The deck that carries stone slabs under a saw is a welded frame, 120 deep, with timber slats laid across the top. I need its two inner long members, 120 a year.

Each lies 192 from the deck's middle line and fits between two end tubes whose inner faces are 3,040 apart. Short cross tubes, 80 wide and 120 deep, butt against it at 700 either side of the centre. From below it is welded to a flat track ring, which it crosses between 590 and 715 from the centre on both sides, and to a pivot plate, 420 square, in the middle. Beyond the ring it is free as far as the end tube.

A slab set down carelessly can put 5 kN on one member near its end. Water and slurry run over it all day.

This is a beam with 805 mm of overhang past the ring, and that end decides the section. A rectangular hollow section in S235, 80 x 120 with an 8 mm wall, stands on edge to use the frame's full depth. 5 kN at the tip gives 4.0 kN m, and with a section modulus of 83,000 mm³ that is 48 MPa. The tip sinks about 0.8 mm, which the timber above hides.

It is sawn square to 3,040 and needs nothing else: no holes, no mitres. The side walls butt flat on the end tubes. Those tubes have 16 mm corners, so the top and bottom walls face a groove, about 2 mm open at its root, which the weld fills flush. Welded all round, the ends keep slurry out of the bore.

The 80 mm width gives the slats a broad bearing and matches the cross tubes. The 8 mm wall takes fillet welds from the ring and pivot plate without burning through. It is painted with the finished deck.

CAD program (FreeCAD, mm):

```python
"""Inner joist."""

import FreeCAD as App
import Part
from FreeCAD import Vector

DECK_W = 3200
DECK_TUBE_W = 80
DECK_TUBE_H = 120
DECK_WALL = 8
w = DECK_TUBE_W
h = DECK_TUBE_H
wall = DECK_WALL
length = DECK_W - 2 * DECK_TUBE_W

corner = 2 * wall


def rounded_bar(width, height, radius):
    bar = Part.makeBox(length, width, height, Vector(-length / 2, -width / 2, -height / 2))
    long_edges = [e for e in bar.Edges if abs(e.Length - length) < 1e-6]
    return bar.makeFillet(radius, long_edges)


tube = rounded_bar(w, h, corner).cut(rounded_bar(w - 2 * wall, h - 2 * wall, corner - wall))

result = tube
Part.show(result)
```
